Body cover of a pallet wrapping robot, over batteries and electrics. Datum: the floor under the rear axle; sizes in mm.

- It rests on rubber pads 351 each side of the middle: 250 ahead at height 280, and 20 behind at height 320.
- Three steel lugs face it: two at the rear, 143 behind, 200 each side, 277 high; one on the right, 390 ahead, 310 high.
- Mast: 241 wide with its side plates, from 8 ahead rearward.
- Rear wheels: 290 across, under its sides.
- From 519 ahead forward, a steering arm sweeps below, its top at 205.
- Steel chassis sides, 350 each side, are 272 high and end 516 ahead. From there a strip runs on under the cover's left edge, its top at 212.
- Inside: a panel 540 wide and 560 high, 168 ahead.
- A separate lid, about 750 x 360, closes the top on pads 12 high.
- Room: 380 each side, 800 ahead, 740 high.
- The steering handle, 40 wide, cuts into that room at the front corners and over the nose: it swings 35° each way about a post 555 ahead. Up to 394 high its near face is 271 from the post. From there it bends back over the cover, on a radius of 285, to a slope of 37°, and its underside passes over the post at 740.
- The film carriage runs up and down behind the mast, from 167 behind rearward.
- 5 to 40 °C.
- 300 a year; no steel mould.

A shell over 900 mm long at 300 a year suits vacuum forming. One ABS skin is drawn over a raised tool, so its sides lean inward all the way up, and the shoulders and front corners are rounded.

The program makes the skin 4.3 mm thick all over, as the sheet thins. The skin covers about 1.8 m2 and stands on 0.64 m2, so a 12 mm sheet leaves about 12 x 0.64 / 1.8 = 4.3 mm on average, and less low on the sides. A skin of 6 mm would take a sheet of 6 x 1.8 / 0.64 = 17 mm, which is too thick to form well. Order 12 mm sheet, and cut the tool to the inner face as programmed, so that the pads and lugs fit even where the skin is thinner.

Everything else is trimmed on a router. The front edge is cut at 215 mm, 10 above the steering arm and 3 above the strip on the left. The wheel arches have a 152 mm radius and leave 29 mm over the top of the tyre, and 16 mm at their front ends. A notch 256 mm wide clears the mast by 7.5 mm each side.

Round the top opening the skin turns down into a flange about 24 mm deep. It stiffens the edge, and carries the lid's pads out of sight. Its upper face is set for pads 12 mm high on a skin of 4.3 mm. Where the skin there comes out thicker or thinner, the lid's pads must be lower or higher by as much.

The weight lies on the pads; three M6 screws with rubber washers only hold the hood in place. ABS grows by about 530 x 0.00008 x 35 = 1.5 mm between the side and rear screws, so their holes are 9 mm. How it stands up to someone leaning on it is to be tested.

The part in CadQuery (millimetres):

```python
"""Hood."""

import math
import cadquery as cq

O = cq.Vector(0, 0, 0)
BOTH = (-1, 1)
PLATE = 6
SIDE_TOP = 272
POCKET_H = 50
POCKET_Z = 218
POCKET_TOP = POCKET_Z + POCKET_H
FRAME_TOP = 235
PAD_H = 8
PAD_X = (-250, 20)
HOOD_STOP_X = 137.5
HOOD_STOP_Y = 200
HOOD_STOP_SIDE = (-390, 336.5)
HOOD_SCREW_H = 42
SOFT_WASHER = 3
SHELL_HOLE = 9
HOOD_WALL = 4.3  # what forming leaves of a 12 mm sheet, on average
HOOD_TOOL = 6  # how far the tool's face lies inside the surface that the rings control
HOOD_Z = 215
HOOD_STEP = -519
HOOD_TAIL_Z = 260
HOOD_NOSE = -778  # a flat low on the nose, which it stands on to be trimmed
ARCH_X, ARCH_Z, ARCH_R, NOTCH_HALF = 18, 168, 152, 128
HOOD_RIBS = [
    ((-781, 0), (-771, 0, 383), (-738, 0, 436)),
    ((-781, 95), (-767, 80, 383), (-733, 68, 437)),
    ((-762, 178), (-742, 146, 386), (-712, 130, 440)),
    ((-748, 212), (-731, 176, 418), (-701, 165, 445)),
    ((-725, 268), (-699, 226, 436), (-688, 179, 460)),
    ((-717, 284), (-674, 243, 468), (-670, 184, 486)),
    ((-698, 296), (-634, 256, 515), (-640, 188, 530)),
    ((-626, 326), (-567, 280, 562), (-590, 192, 588)),
    ((-515, 352), (-460, 309, 596), (-472, 199, 644)),
    ((-340, 361), (-320, 327, 618), (-320, 204, 677)),
    ((-140, 361), (-140, 332, 630), (-140, 206, 693)),
    ((35, 361), (15, 332, 634), (-10, 206, 703)),
    ((119, 361), (98, 332, 632), (34, 204, 707)),
    ((154, 360), (130, 328, 630), (58, 193, 710)),
    ((156, 326), (132, 292, 664), (56, 170, 715)),
    ((156, 230), (130, 212, 708), (58, 126, 721)),
    ((156, 115), (128, 110, 722), (60, 68, 724)),
    ((156, 0), (128, 0, 722), (60, 0, 724)),
]
BAND_RIBS = 3  # on the first ribs the knee is a crease, under a sloping band
LID_MIDDLE = -344
LID_LENGTH = 400
LID_HALF = 206


def block(x0, x1, y0, y1, z0, z1):
    return cq.Workplane("XY", origin=(x0, y0, z0)).box(x1 - x0, y1 - y0, z1 - z0, centered=False)


def blend(points, t, closed):
    """The point at t of the cubic B-spline that these points control; an open one ends in its first and last."""
    n, i = len(points), math.floor(t)
    if closed:
        four = [points[(i + k) % n] for k in (-1, 0, 1, 2)]
    else:
        i = min(max(i, 0), n - 2)
        four = [points[0] * 2 - points[1], *points, points[-1] * 2 - points[-2]][i:i + 4]
    f = t - i
    shares = ((1 - f) ** 3, 3 * f ** 3 - 6 * f * f + 4, -3 * f ** 3 + 3 * f * f + 3 * f + 1, f ** 3)
    return sum((p * (s / 6) for p, s in zip(four, shares)), O)


def whole(ring):
    return ring + [cq.Vector(p.x, -p.y, p.z) for p in ring[-2:0:-1]]


def closed(points):
    edge = cq.Edge.makeSpline(points, periodic=True, parameters=list(range(len(points) + 1)))
    return cq.Wire.assembleEdges([edge])


def skin(rings, wall=0):
    """A smooth solid, symmetric about XZ, lofted over half rings from the skirt inward; with wall, the room under it."""
    net = [whole(ring) for ring in rings]
    count, last, sections = 3 * len(net[0]), 3 * (len(net) - 1), []
    for j in range(last + 1):
        row, before, after = ([blend(rib, j / 3 + d, False) for rib in zip(*net)] for d in (0, -0.01, 0.01))
        points = []
        for u in (i / 3 for i in range(count)):
            along = blend(row, u + 0.01, True) - blend(row, u - 0.01, True)
            across = blend(after, u, True) - blend(before, u, True)
            points.append(blend(row, u, True) + along.cross(across).normalized() * wall)
        if j in (0, last):
            middle = sum(points, O) * (1 / count)
            up = sum(((a - middle).cross(b - middle) for a, b in zip(points, points[1:] + points[:1])), O).normalized()
            points = [p - up * (p - middle).dot(up) for p in points]
        sections.append(closed(points))
    return cq.Workplane(obj=cq.Solid.makeLoft(sections))


def rim(along=0, inward=0, drop=0):
    """The hood's rim round the lid, drawn in at its ends and sides, and lowered."""
    return [cq.Vector(LID_MIDDLE + (x - LID_MIDDLE) * (1 - along / LID_LENGTH), y * (1 - inward / LID_HALF), z - drop) for _, _, (x, y, z) in HOOD_RIBS]


def rim_line(along, inward):
    """Points on that ring's smooth curve."""
    ring = whole(rim(along, inward))
    return [blend(ring, i / 3, True) for i in range(3 * len(ring))]


def rim_prism(along, inward):
    wire = closed([cq.Vector(p.x, p.y, 300) for p in rim_line(along, inward)])
    return cq.Workplane(obj=cq.Solid.extrudeLinear(wire, [], cq.Vector(0, 0, 500)))


HOOD_OPENING = (48, 50)


def hood_rings():
    skirt = [cq.Vector(x, y, HOOD_Z - 12) for (x, y), _, _ in HOOD_RIBS]
    knee = [cq.Vector(*k) for _, k, _ in HOOD_RIBS]

    def between(low, high, shares):
        return [[a + (b - a) * f for a, b in zip(low, high)] for f in shares]

    def middle(size):
        return [cq.Vector(LID_MIDDLE + (p.x - LID_MIDDLE) * size, p.y * size * 0.8, 630 + 0.25 * (p.x - LID_MIDDLE) * size) for p in rim()]

    def creased(low, high, band, blended):
        return [a[:BAND_RIBS] + b[BAND_RIBS:] for a, b in zip(between(low, high, band), between(low, high, blended))]

    wall = creased(skirt, knee, (0, 0.36, 0.7, 0.92, 1), (0, 0.3, 0.58, 0.82, 1))
    shoulder = creased(knee, rim(-13, -11, 2), (0.24, 0.66, 1), (0.48, 0.74, 1))
    lift = HOOD_TOOL - HOOD_WALL  # keeps the flange's upper face at the height of the lid's pads
    recess = [rim(8, 8, 0), rim(15, 17, 27 - lift), rim(29, 32, 28 - lift), rim(55, 58, 28 - lift)]
    scrap = between(rim(100, 85, 28), middle(0.6), (0.1,)) + between(rim(170, 110, 28), middle(0.5), (0.6,)) + [middle(0.38), middle(0.25)]
    return wall + shoulder + recess + scrap


def hood_body(wall=0):
    return skin(hood_rings(), wall)


HOOD_STOPS = [
    *(cq.Location((HOOD_STOP_X, s * HOOD_STOP_Y, FRAME_TOP)) for s in BOTH),
    cq.Location((*HOOD_STOP_SIDE, POCKET_TOP))
    * cq.Location((0, 0, 0), (0, 0, 1), 94)
    * cq.Location((0, 0, 0), (0, 1, 0), -5),  # the third leans with the hood's side
]
HOOD_FIXING = cq.Location((PLATE + SOFT_WASHER + HOOD_WALL / 2, 0, HOOD_SCREW_H))
HOOD_HOLES = [((at * HOOD_FIXING).toTuple()[0], plane) for at, plane in zip(HOOD_STOPS, ("YZ", "YZ", "XZ"))]


def hood_sill():
    """What is trimmed from the skirt, seen from the side."""
    sill = (
        cq.Workplane("XZ")
        .moveTo(HOOD_STEP, HOOD_Z - 30)
        .lineTo(HOOD_STEP, SIDE_TOP - 6)
        .tangentArcPoint((HOOD_STEP + 6, SIDE_TOP), relative=False)
        .lineTo(-480, SIDE_TOP)
        .lineTo(PAD_X[0] - 30, SIDE_TOP + PAD_H)
        .lineTo(PAD_X[0] + 30, SIDE_TOP + PAD_H)
        .lineTo(-74, 286)
        .lineTo(ARCH_X, HOOD_TAIL_Z)
        .lineTo(200, HOOD_TAIL_Z)
        .lineTo(200, HOOD_Z - 30)
        .close()
        .extrude(400, both=True)
    )
    arch = cq.Workplane("XZ").center(ARCH_X, ARCH_Z).circle(ARCH_R).extrude(400, both=True)
    return sill.union(arch)


scrap = (
    hood_sill()
    .union(block(-900, 200, -400, 400, 0, HOOD_Z))
    .union(block(-900, HOOD_NOSE, -400, 400, 0, 400))
    .union(block(-60, 200, -NOTCH_HALF, NOTCH_HALF, HOOD_Z, 800))
)
hood = (
    hood_body(HOOD_TOOL - HOOD_WALL)
    .cut(hood_body(HOOD_TOOL))
    .cut(scrap)
    .cut(rim_prism(*HOOD_OPENING))
)
for at, plane in HOOD_HOLES:
    hood = hood.cut(cq.Workplane(plane, origin=at).circle(SHELL_HOLE / 2).extrude(HOOD_WALL, both=True))

result = hood
```
